The hollow arm of a toy quadcopter is open underneath, and this cover must keep two 0.8 mm leads inside it and look like the arm's lower half. Measured from the rotor's axis, x outward and z from the floor, the arm's rim lies at z = 15, is 14.4 mm wide with a round end about x = -92, and has a through slot from x = -73.2 to -31.8, 5.8 narrowing to 4.6 mm, its inner end cut at 45 degrees; a boss at x = -78.5 ends at z = 13.3 for a 1.4 x 5 mm screw. At x = -29 it meets another cover, fitted later, with its floor's top at z = 12, and at x = -92 a 4.2 mm post with a 7.2 x 1.3 mm gusset at 45 degrees comes up through it, while the body leaves room down to z = 10.9 there. Assemblers must tell this hand by touch; 200,000 a year.

Only one screw position is offered, near the root, so the far end needs another hold. Two lugs, 2.2 mm wide, reach 2.5 mm past the joint and lie on the floor of the neighbouring cover. When that one is screwed on, it holds this end up too.

The cover is a shallow ABS tray, injection moulded, with 1.0 mm walls, 1.15 mm round the slot, and its underside at z = 11. It follows the arm's outline and the slot's, so the two rails close into tubes around the leads. A boss with a sunk well takes the screw's head, and a recess on top centres the arm's own boss.

An opening at the root, shaped to post and gusset with a little clearance, lets the arm drop straight onto the body. One raised dot under the cover, 0.3 mm high, marks the hand.

CAD program (build123d, mm):

```python
"""Arm cover A."""

import math
from functools import cache
from build123d import *

SEAM = 15  # height of the seam of body and arms
DRAFT, RIB_DRAFT = 2, 0.7
GAP = 0.1  # between mouldings that nest
SMALL = dict(d=1.4, length=5, head=2.7, high=1.16, pilot=1.1, clear=1.6, well=3.1, boss=3.2)
ARM_WALL = 1.0
ARM_W, ARM_TOP, ARM_BOTTOM, ARM_EDGE = 14.4, 19.5, 11, 1.2
ROOT_X = -92
ROOT_POST_D = 4.2
GUSSET_L, GUSSET_T = 7.2, 1.3  # the gusset braces the root's post against a knock on the arm
SLOT_IN, SLOT_OUT, SLOT_W_IN, SLOT_W_OUT = -73.2, -31.8, 5.8, 4.6
COVER_SCREWS_X, COVER_SEAT_Z = (-25.4, -78.5), 12.3  # of the pod cover and the arm cover
COVER_JOINT_X, LUG_Y, LUG_W, LUG_L = -29, 4.7, 2.2, 2.5  # where the two covers meet
MARK_R, MARK_H, MARK_PITCH = 1.2, 0.3, 3.5  # one dot under each A arm and its blades, two under each B
MARK_ARM = (-40, 4.2)


def tan(degrees):
    return math.tan(math.radians(degrees))


def drafted(sketch, z0, z1, draft=DRAFT):
    """A prism from the sketch at z0 that narrows toward z1."""
    with BuildPart() as prism:
        extrude(sketch.moved(Pos(0, 0, z0)), abs(z1 - z0), dir=(0, 0, 1 if z1 > z0 else -1), taper=draft)
    return prism.part


def pin(d, z0, z1, at=(0, 0), draft=RIB_DRAFT):
    """A round post or core of diameter d at z0 that narrows toward z1."""
    way = (0, 0, 1 if z1 > z0 else -1)
    base = Plane((*at, z0), x_dir=(1, 0, 0), z_dir=way)
    if not draft:
        return Solid.make_cylinder(d / 2, abs(z1 - z0), base)
    return Solid.make_cone(d / 2, d / 2 - abs(z1 - z0) * tan(draft), abs(z1 - z0), base)


def rib(x0, x1, y0, y1, z0, z1, draft=RIB_DRAFT, corner=0):
    """A block over this rectangle at z0 that narrows toward z1."""
    with BuildSketch() as foot:
        with Locations(((x0 + x1) / 2, (y0 + y1) / 2)):
            Rectangle(abs(x1 - x0), abs(y1 - y0))
        if corner:
            fillet(foot.vertices(), corner)
    return drafted(foot.sketch, z0, z1, draft)


@cache
def beam(inset, side, width=ARM_W, draft=DRAFT):
    """The arm's plain bar above (side 1) or below (side -1) the seam."""
    face_z = (ARM_TOP if side > 0 else ARM_BOTTOM) - side * inset
    with BuildSketch() as outline:
        with Locations((ROOT_X / 2, 0)):
            SlotCenterToCenter(-ROOT_X, width - 2 * inset)
    with BuildPart() as bar:
        add(drafted(outline.sketch, SEAM - side * bool(inset), face_z, draft))
        fillet(bar.edges().group_by(Axis.Z)[-1 if side > 0 else 0], ARM_EDGE - inset)
    return bar.part


def slot_outline(hand, grow):
    """The arm's slot; its inner end lies parallel to the body's side."""
    a, b = SLOT_W_IN / 2, SLOT_W_OUT / 2
    with BuildSketch() as slot:
        with BuildLine():
            FilletPolyline((SLOT_IN - hand * a, a), (SLOT_IN + hand * a, -a), (SLOT_OUT, -b), (SLOT_OUT, b), radius=1.9, close=True)
        make_face()
        if grow:
            offset(amount=grow)
    return slot.sketch


def slot_core(hand, inset, side):
    reach = 6  # flares from the seam to both faces
    return drafted(slot_outline(hand, 1.15 * inset + reach * tan(DRAFT)), SEAM + side * reach, SEAM - side * 2)


def cover_skin(hand, inset=0.0):
    """The arm cover's outer body below the seam, or with an inset the room inside it."""
    return beam(inset, -1) - slot_core(hand, inset, -1)


def cover_boss(x):
    return pin(SMALL["well"] + 2.4, ARM_BOTTOM + ARM_WALL / 2, COVER_SEAT_Z + 1.8, (x, 0), 1)


def cover_boss_holes(x):
    """The well for the screw's head, its hole, and the recess that centres the arm's boss."""
    top = COVER_SEAT_Z + 1
    return [pin(SMALL["well"], ARM_BOTTOM, COVER_SEAT_Z, (x, 0), 0), pin(SMALL["clear"], COVER_SEAT_Z, top, (x, 0), 0), pin(SMALL["boss"] + 0.35, top + 0.8, top, (x, 0), 8)]


def cover_lugs(z0, z1):
    """The arm cover's two lugs, which lie on the pod cover's floor."""
    return [rib(COVER_JOINT_X - 1, COVER_JOINT_X + LUG_L, y - LUG_W / 2, y + LUG_W / 2, z0, z1, 0) for y in (LUG_Y, -LUG_Y)]


def mark(x, y, z):
    """A dot that stands out of an underside at this place."""
    return Pos(x, y, z + MARK_R - MARK_H) * Solid.make_sphere(MARK_R, angle2=-25)


def mark_steps(hand):
    return [0] if hand > 0 else [-MARK_PITCH / 2, MARK_PITCH / 2]


hand = 1

x, end, floor = COVER_SCREWS_X[1], COVER_JOINT_X - GAP, ARM_BOTTOM + ARM_WALL
with BuildPart() as cover:
    add(cover_skin(hand))
    add(cover_skin(hand, ARM_WALL), mode=Mode.SUBTRACT)
    add([rib(end - 2.2, end + 1, side * (LUG_Y - LUG_W / 2), side * (ARM_W - ARM_WALL) / 2, floor - 0.3, floor + 1.2, 0) for side in (1, -1)])
    split(bisect_by=Plane.YZ.offset(end), keep=Keep.BOTTOM)
    add([cover_boss(x), *cover_lugs(floor + GAP / 2, floor + 1.2)])
    add([mark(MARK_ARM[0] + step, MARK_ARM[1], ARM_BOTTOM) for step in mark_steps(hand)])
    add(cover_boss_holes(x), mode=Mode.SUBTRACT)
    with BuildSketch(Plane.XY.offset(ARM_BOTTOM)):  # the root's post and its gussets pass through here
        with Locations((ROOT_X, 0)):
            Circle(ROOT_POST_D / 2 + GAP)
            RectangleRounded(GUSSET_L + 4 * GAP, GUSSET_T + 3 * GAP, 0.3, rotation=45 * hand)
    extrude(amount=ARM_WALL, mode=Mode.SUBTRACT)

result = cover.part
```
